In a bench centrifuge a small slider tells the lid switch that the lid is down. Distances run from the inner face of the wall it passes through, outward or inward.

- The wall is 2 mm thick, with a window 6 mm wide and 4.4 mm high.
- The lid's rim comes down outside the wall. Once shut, its inside face stands 4.6 mm outward, and the slider must then have moved in by 2.8 mm.
- The switch lever rests 16.7 mm inward.
- A return spring, 4.6 mm outside and 4.0 mm inside, seats 11.6 mm inward and is 10 mm long at rest. It gives 0.9 to 1.3 N.
- Behind the seat is a 3.5 mm guide hole. The cup round the spring begins 4.45 mm inward and may serve as a stop.
- The spring must not push the slider out through the window.
- It slides dry, at each closing, for 20,000 units a year.

Dry sliding against plastic, with about 1 N behind it, suits acetal. The shape is small and has no undercut, so it is moulded.

The nose reaches 7.4 mm outward, because the shut lid stands at 4.6 mm and must push it in by 2.8. It is 5.5 x 3.9 mm, which leaves 0.25 mm on each side of the window. Its top is cut back at about 41 degrees, so the falling rim cams it inward. A short upright land at the bottom then rides on the lid's inside.

Two ears make the middle 9 mm wide, too wide for the window, and hold the plunger against the spring. They are 1.6 mm thick and meet the cup after 2.85 mm, just beyond the working stroke.

The tail ends at the lever, 16.7 mm inward. It is 3 mm thick there and 3.3 mm at its root, so it clears both guide and spring. Nose and tail both narrow away from the ears, where the mould parts.

The part in build123d (millimetres):

```python
"""Plunger. The lid's rim runs down its nose, at y = 0; its tail presses the switch. y runs inward, and the ears meet the wall's inner face at y = 7.4."""

import math
from build123d import *

def tan(angle):
    return math.tan(math.radians(angle))


PLAY = 0.25
DRAFT = 0.6
WINDOW_W, WINDOW_H = 6, 4.4  # the window in the wall
NOSE_Y = -74.6  # this and EAR_Y are measured from the rotor's axis; only their difference counts here
PLUNGER_L = 24.1
PLUNGER_H = WINDOW_H - 2 * PLAY
TAIL_D = 3
EAR_Y, EAR_W, EAR_H, EAR_T = -67.2, 9, 5, 1.6


def post(d, height):
    """A drafted boss or core pin, d across at its tip on z = 0; its root lies at z = height."""
    return Solid.make_cone(d / 2, d / 2 + abs(height) * tan(DRAFT), abs(height), Plane(origin=(0, 0, 0), z_dir=(0, 0, height)))


width, head = WINDOW_W - 2 * PLAY, EAR_Y - NOSE_Y
ears = Plane.XZ.offset(-head)
with BuildPart() as plunger:
    with BuildSketch(ears):
        Rectangle(width, PLUNGER_H)
    extrude(amount=head, taper=DRAFT)
    with BuildSketch(Plane.YZ), Locations((0, -PLUNGER_H / 2)):
        Polygon((-1, -0.6), (3.8, PLUNGER_H + 1), (-1, PLUNGER_H + 1), align=None)
    extrude(amount=width, both=True, mode=Mode.SUBTRACT)
    with BuildSketch(ears):  # ears stop it at the wall
        RectangleRounded(EAR_W, EAR_H, 1)
    extrude(amount=-EAR_T)
    with Locations(Location((0, PLUNGER_L, 0), (90, 0, 0))):
        add(post(TAIL_D, PLUNGER_L - head - EAR_T))

result = plunger.part
```
